A sliding table of about 15 kg is stopped at each end of its travel by a shock absorber. This part holds the absorber on the machine's bed, a flat aluminium plate 15 mm thick. We need 12 a year.

Datum: the bed's top, under the absorber's axis. The absorber is threaded M10 x 1 over its length of 55 mm and has a lock nut 5 mm thick. Its axis lies 13 mm above the bed, along the travel, and 15 mm of it must stand out towards the table. The table's striker covers heights from 4 to 28 mm.

The table's plate passes over the part, 28 mm above the bed. A guide carriage runs 39 mm to one side of the axis, and a hose trough lies 30 mm to the other.

Allow 500 N along the axis at each stop. The absorber's depth must be adjustable. Dry, indoors.

At 12 a year this is a small milled block of 6061-T6, 20 x 50 x 26. Its top stays 2 mm below the passing plate, and its sides stay 14 and 5 mm clear of the carriage and the trough.

The absorber screws straight through the 20 mm thickness, so its depth is set by turning it. Behind the block 20 mm of thread remain for the lock nut.

Two M5 screws hold the block from above, 17 mm either side of the axis. Their heads are sunk 5.5 mm because of the plate overhead. The absorber's thread and the screw holes keep 9 mm of metal between them.

The 500 N act 13 mm up and tip the block about its edge, 10 mm from the screws: 500 x 13/10 = 650 N, or 325 N a screw. M5 carries that easily.

The model, in build123d:

```python
"""Absorber block."""

from build123d import *

DOWN = (0, 0, -1)
RIGHT = (1, 0, 0)
CLEARANCE = {3: 3.4, 4: 4.5, 5: 5.5, 6: 6.6, 8: 9}
COUNTERBORE = {3: 6.5, 4: 8, 5: 9.5, 6: 11, 8: 14}


def grid(xs, ys, zs):
    """Every point that the given coordinates make; each is a number or several."""
    xs, ys, zs = ([v] if isinstance(v, (int, float)) else v for v in (xs, ys, zs))
    return [(x, y, z) for x in xs for y in ys for z in zs]


def both(half, middle=0):
    return (middle - half, middle + half)


absorber_z = 13
absorber_screws = grid(0, both(17), 26)


def block(xs, ys, zs, mode=Mode.ADD):
    with Locations(tuple(sum(v) / 2 for v in (xs, ys, zs))):
        Box(*(abs(v[1] - v[0]) for v in (xs, ys, zs)), mode=mode)


def facing(points, way):
    return [Plane(p, z_dir=way).location for p in points]


def bosses(points, way, d, length, mode=Mode.ADD):
    with Locations(*facing(points, way)):
        Cylinder(d / 2, length, align=(Align.CENTER, Align.CENTER, Align.MIN), mode=mode)


def holes(points, way, d, depth):
    bosses(points, way, d, depth, Mode.SUBTRACT)


def counterbored(points, way, m, depth, sunk=None):
    holes(points, way, CLEARANCE[m], depth)
    holes(points, way, COUNTERBORE[m], sunk or m + 0.5)


with BuildPart() as stop:
    block(both(10), both(25), (0, 26))
    holes([(-10, 0, absorber_z)], RIGHT, 10, 20)
    counterbored(absorber_screws, DOWN, 5, 26)

result = stop.part
```
